A 6.5 mm screened lead enters a motor's encoder cover through this small box, which must seal it and take a 60 N pull on it. The box stands on a flat top with a 10 × 7 mm window. From the foot's front edge and centre line, the window's middle is at 10.2 and 0.3 mm. Pilots for two 2.2 × 13 mm thread-forming screws, with 4.2 mm heads, are at 4.5 and +7.8 mm and at 12.7 and −7.8 mm, 7 mm deep. A 1 mm gasket under the box must work at 0.8 mm. The lead carries a crimped hexagonal ferrule, 7.4 mm across flats and 3.5 mm long, and fans out into seven pairs and a drain wire, each 1.2 mm thick. A nut with an M11 × 1 thread presses a rubber ring, 9.9 mm across, onto the end of the box's inlet. Surroundings reach 100 °C. Make 20,000 a year.

The body is moulded in PA6-GF30, 17 × 23 × 14 mm with 1.8 mm walls. The M11 × 1 thread is cut on a lathe afterwards, which spares the mould a split thread. Its relief is rounded at the collar so that the stub has no sharp notch.

The inlet bore is 6.8 mm at its inner end, smaller than the ferrule. A pull therefore ends on the front wall, over about 11 mm²: 60 / 11 = 5.5 MPa. A pad inside lies 0.1 mm above the ferrule's top flat and stops the lead from twisting.

The foot has rails 0.8 mm high along both sides, with a lug round each screw. They set the gasket's squeeze. The screws sit in counterbores 8 mm deep, so 13 mm screws reach 6.2 mm into their 7 mm pilots. They stand diagonally, which leaves the middle free for the wires.

The part in build123d (millimetres):

```python
"""Encoder box."""

from math import copysign, radians, tan
from build123d import *

MOULD_DRAFT = 0.75
PIN_DRAFT = 0.5
MOULD_FILLET = 0.5  # inside corners of the mouldings
STOCK = 0.5  # left on the stub's diameter for turning
LEAD_IN = 0.5
EDGE = 0.3
M2 = 2
M2_5 = 2.5
M3 = 3
CLEARANCE = {M2: 2.4, M2_5: 2.9, M3: 3.4}
GASKET_FITTED = 0.8
BOX_L, BOX_W, BOX_H, BOX_R = 17, 23, 14, 0.8
FOOT_H, FOOT_SIDE, FOOT_REAR = 2, 0.6, 1.5
BOX_WALL, BOX_BOSS = 1.8, 7.4
RAIL_W, RAIL_LUG = 0.8, 4.4  # the box stands on two rails, which set the gasket's squeeze
ENCODER_SINK_D = 5
ENCODER_SINK = 8
ENCODER_GLAND = (-3.5, 7)
ENCODER_SCREWS = ((4.5, 7.8), (12.7, -7.8))
GLAND_FACE = 0.2  # where the slide parts from the cavity
SWELL_D, SWELL_L, SWELL_TAPER = 13.6, 4.5, 8  # only for a gland so high that its boss breaks through the top; this box has none
GLAND_THREAD = 11
GLAND_L = 5.5
GLAND_BORE = 6.8
GLAND_COLLAR_D, GLAND_COLLAR_L, GLAND_RELIEF_D, GLAND_RELIEF_W, GLAND_RELIEF_R = 12.8, 0.5, 9.7, 1.5, 0.4
NUT_D = 14
FERRULE_X = 1.95
FERRULE_L = 3.5
FERRULE_FLATS = 7.4
FERRULE_PLAY = 0.1
FERRULE_PAD_W = 5


def half_section(points):
    """An outline of (diameter, z) points, to be revolved about z."""
    with BuildSketch(Plane.XZ) as outline:
        Polygon(*[(d / 2, z) for d, z in points], align=None)
    return outline.sketch


def drafted_pin(d, z0, z1, draft=MOULD_DRAFT):
    """A core pin of diameter d at z0 that narrows toward z1."""
    with BuildPart() as pin:
        revolve(half_section([(0, z0), (d, z0), (d - 2 * abs(z1 - z0) * tan(radians(draft)), z1), (0, z1)]), Axis.Z)
    return pin.part


def box_room(screws, gland):
    """The wire room of a gland box, between its walls, its two screw bosses and the pad over the ferrule."""
    depth = BOX_H - BOX_WALL
    with BuildPart() as room:
        with BuildSketch():
            with Locations((BOX_L / 2, 0)):
                RectangleRounded(BOX_L - 2 * BOX_WALL, BOX_W - 2 * BOX_WALL, 1)
        extrude(amount=depth, taper=MOULD_DRAFT)
        fillet(room.edges().group_by(Axis.Z)[-1], MOULD_FILLET)
        for x, y in screws:
            nearer_end = 0 if x < BOX_L / 2 else BOX_L
            with BuildSketch(Plane.XY.offset(depth)):
                with Locations(((x + nearer_end) / 2, 1.25 * y)):
                    RectangleRounded(abs(x - nearer_end) + BOX_BOSS, abs(y) / 2 + BOX_BOSS, 3)
            extrude(amount=-depth, taper=MOULD_DRAFT, mode=Mode.SUBTRACT)
        with BuildSketch(Plane.XY.offset(depth)):
            with Locations((0, gland[0])):
                RectangleRounded(2 * (FERRULE_X + FERRULE_L), FERRULE_PAD_W, MOULD_FILLET)
        extrude(amount=gland[1] + FERRULE_FLATS / 2 + FERRULE_PLAY - depth, taper=MOULD_DRAFT, mode=Mode.SUBTRACT)
    return room.part


def foot_section():
    with BuildSketch() as foot:
        RectangleRounded(BOX_L + FOOT_REAR, BOX_W + 2 * FOOT_SIDE, BOX_R, align=(Align.MIN, Align.CENTER))
    return foot.sketch


def rail_section(screws, grow=0.0):
    """The rails under both sides of a box, with a lug round each screw."""
    edge = BOX_W / 2 + FOOT_SIDE
    with BuildSketch() as rails:
        with GridLocations(0, 2 * edge, 1, 2):
            Rectangle(BOX_L + FOOT_REAR, 2 * (RAIL_W + grow), align=(Align.MIN, Align.CENTER))
        for x, y in screws:
            with Locations((x, copysign(edge, y))):
                SlotCenterToCenter(2 * (edge - abs(y)), RAIL_LUG + 2 * grow, rotation=90)
        add(foot_section(), mode=Mode.INTERSECT)
    return rails.sketch


def gland_plane(gland):
    """The gland face of a box, at the gland's y and z; its own z points out along the lead."""
    return Plane((0, *gland), x_dir=(0, 1, 0), z_dir=(-1, 0, 0))


def box_moulding(screws, sink_d, sink, gland):
    """A gland box as moulded, with a plain stub for the thread."""
    with BuildPart() as box:
        with BuildSketch():
            RectangleRounded(BOX_L, BOX_W, BOX_R, align=(Align.MIN, Align.CENTER))
        extrude(amount=BOX_H, taper=MOULD_DRAFT)
        fillet(box.edges().group_by(Axis.Z)[-1], EDGE)
        extrude(foot_section(), amount=FOOT_H, taper=MOULD_DRAFT)
        extrude(rail_section(screws), amount=-GASKET_FITTED)
        with Locations(gland_plane(gland)):
            if gland[1] + SWELL_D / 2 > BOX_H:
                add(drafted_pin(SWELL_D, -GLAND_FACE, -SWELL_L, SWELL_TAPER))
            add(drafted_pin(GLAND_COLLAR_D, -1, GLAND_COLLAR_L))
            add(drafted_pin(GLAND_THREAD + STOCK, 0, GLAND_L))
        add(box_room(screws, gland), mode=Mode.SUBTRACT)
        with Locations(gland_plane(gland)):
            add(drafted_pin(GLAND_BORE + 0.2, GLAND_L, -BOX_WALL - 0.5), mode=Mode.SUBTRACT)
        with Locations(*screws):
            add(drafted_pin(sink_d, BOX_H, BOX_H - sink, PIN_DRAFT), mode=Mode.SUBTRACT)
            add(drafted_pin(CLEARANCE[M2_5] + 0.1, -GASKET_FITTED, BOX_H - sink), mode=Mode.SUBTRACT)
    return box.part


screws = ENCODER_SCREWS
sink_d = ENCODER_SINK_D
sink = ENCODER_SINK
gland = ENCODER_GLAND

relief_end, ramp = GLAND_COLLAR_L + GLAND_RELIEF_W, (GLAND_THREAD - GLAND_RELIEF_D) / 2
with BuildPart() as turned:
    revolve(half_section([(GLAND_RELIEF_D, GLAND_COLLAR_L), (NUT_D, GLAND_COLLAR_L), (NUT_D, GLAND_L), (GLAND_THREAD - 2 * LEAD_IN, GLAND_L),
                          (GLAND_THREAD, GLAND_L - LEAD_IN), (GLAND_THREAD, relief_end), (GLAND_RELIEF_D, relief_end - ramp)]), Axis.Z)
    fillet(turned.edges().filter_by(GeomType.CIRCLE).group_by(SortBy.RADIUS)[0], GLAND_RELIEF_R)
with BuildPart() as box:
    add(box_moulding(screws, sink_d, sink, gland))
    with Locations(gland_plane(gland)):
        add(turned.part, mode=Mode.SUBTRACT)

result = box.part
```
